- Passes drive and weight between a rover's axle and its printed plastic wheel. The wheel must fit either way round.
- Datum: the wheel's mid-plane.
- Axle: 20 mm, with a 6 x 6 x 25 mm round-ended key, centred 1 mm inboard, which stands 2.5 mm out of the shaft.
- A 25 mm sleeve bears on the hub at 15 mm inboard, and a 32 mm cap clamps it at 15 mm outboard.
- The rim's two halves meet on the mid-plane and are recessed to suit this part. Three M5 bolts on a 46 mm circle hold them, in 8 mm steel bushes that must clamp on metal.
- Torque 26 N m, 39 at peak; wheel load up to 472 N.
- Wet snow, -25 °C; 40 a year.

"Either way round" makes the part symmetrical: an 8 mm flange in the middle of a 30 mm hub, with equal 11 mm bosses. The bosses are 32 mm across, to match the cap and to centre the rim halves.

At peak torque the key presses with 39/0.010 = 3.9 kN on 19 x 2.5 mm, or 82 MPa. Aluminium 6061-T6 yields near 276 MPa, so steel isn't needed. The keyway is 2.8 mm deep and leaves 3.2 mm of boss.

Each bolt passes 39/(3 x 0.023) = 565 N. The flange is 58 mm across, which leaves 3.2 mm of metal outside the 5.5 mm holes and gives the bushes a flat seat on both faces.

Flange, first boss and bore are turned in one chucking, so they run true to each other. The keyway is then broached and the bolt holes drilled in a jig.

The model, in CadQuery:

```python
"""Drive flange."""

import cadquery as cq

HUB_CIRCLE = 46
HUB_START = 90
CLEAR = {3: 3.4, 4: 4.5, 5: 5.5, 6: 6.6, 8: 9, 10: 11}
JOURNAL_D = 20
HUB_L, HUB_D, HUB_FLANGE_D, HUB_FLANGE_T = 30, 32, 58, 8  # both bosses are alike: a wheel fits either way round
HUB_KEY = (6, 25, 3.5, 2.8)


def keyway(key, bore, length):
    """A broached keyway on the +x side of a bore."""
    return cq.Workplane("XY").box(bore / 2 + key[3], key[0], length, centered=(False, True, True))


flange = (
    cq.Workplane("XY")
    .circle(HUB_FLANGE_D / 2)
    .extrude(HUB_FLANGE_T / 2, both=True)
    .edges("%CIRCLE")
    .chamfer(0.5)
)

hub = (
    cq.Workplane("XY")
    .circle(HUB_D / 2)
    .extrude(HUB_L / 2, both=True)
    .union(flange)
    .faces(">Z")
    .workplane(origin=(0, 0, 0))
    .hole(JOURNAL_D)
    .faces("<Z or >Z")
    .edges()
    .chamfer(0.5)
    .cut(keyway(HUB_KEY, JOURNAL_D, HUB_L))
    .faces(">Z")
    .workplane(origin=(0, 0, 0))
    .polarArray(HUB_CIRCLE / 2, HUB_START, 360, 3)
    .hole(CLEAR[5])
)

result = hub
```
